Requirements for one arm of the folding scissor brace under a rollator's cloth seat:

- Datum: the lower pivot, an M6 bolt in a lug 24 mm wide inside. The lug's back wall is 16 mm from the bolt, and the arm must swing 55.3° without touching it.
- The upper end carries an aluminium seat rail, 22 mm in diameter, centred 460 mm across and 203 mm up from the datum.
- Midway, an M6 bolt joins it to a crossing arm that lies beside it, with a 1.6 mm washer between.
- 1.6 mm washers also stand on both sides of it in the lug.
- Worst load, with a 140 kg sitter: 96 N·m at the middle bolt, in the plane of folding, with 1.9 kN of compression.
- Used outdoors; weight matters.

The product has four, so 240,000 are needed a year.

Two washers in a 24 mm lug leave 20.8 mm, so the arm is a 20 mm square tube with 2 mm walls. The bolt holes pass through the two walls whose middles lie on the neutral axis, and cost little strength: the section modulus stays at about 750 mm³. Bending gives 96,000 / 750 = 128 MPa and compression adds 16 MPa. In 6061-T6, at 240 MPa, that leaves a factor of 1.7.

The tube is extruded, sawn and drilled in one jig, so that the 6.2 mm holes and the rail's seat keep their spacing of 251.4 mm. The upper end is coped to the rail's 22 mm diameter for welding. Tube and rail are welded in the T4 temper and aged to T6 afterwards; ageing alone would not bring back the strength of a joint welded in T6.

Below the lower pivot the tube runs on by only 10 mm. Its corners then swing within about 14 mm of the bolt and clear the lug's back wall.

The part in FreeCAD (millimetres):

```python
"""Brace arm. The origin is at the middle bolt, and x runs up along the arm to the seat rail; the lower pivot, the brief's datum, is at x = -251.4."""

import FreeCAD as App
import Part
from FreeCAD import Vector
from math import hypot

WALL = 2
HALF = 260
RAIL = (22, 40, 8)
RAIL_Z = 331
LUG_PIVOT = 19
ARM = (20, 20, 2)
ARM_TOE = 10
SEAT_Z = 534
SEAT_RAIL_D = 22
PIVOT_X = HALF - RAIL[0] / 2 - LUG_PIVOT
ARM_HALF = hypot(SEAT_Z - RAIL_Z, 2 * PIVOT_X) / 2

ARM_HOLES = [(-ARM_HALF, 6.2), (0, 6.2), (ARM_HALF, SEAT_RAIL_D)]  # the last is the cope

arm = Part.makeBox(
    2 * ARM_HALF + ARM_TOE, ARM[0], ARM[1],
    Vector(-ARM_HALF - ARM_TOE, -ARM[0] / 2, -ARM[1] / 2),
)
arm = arm.makeFillet(ARM[2], [e for e in arm.Edges if e.BoundBox.XLength > ARM_HALF])
bore = Part.makeBox(
    2 * ARM_HALF + ARM_TOE, ARM[0] - 2 * WALL, ARM[1] - 2 * WALL,
    Vector(-ARM_HALF - ARM_TOE, WALL - ARM[0] / 2, WALL - ARM[1] / 2),
)
arm = arm.cut(bore)
for x, d in ARM_HOLES:
    arm = arm.cut(Part.makeCylinder(d / 2, 2 * ARM[0], Vector(x, 0, -ARM[0])))

result = arm
Part.show(result)
```
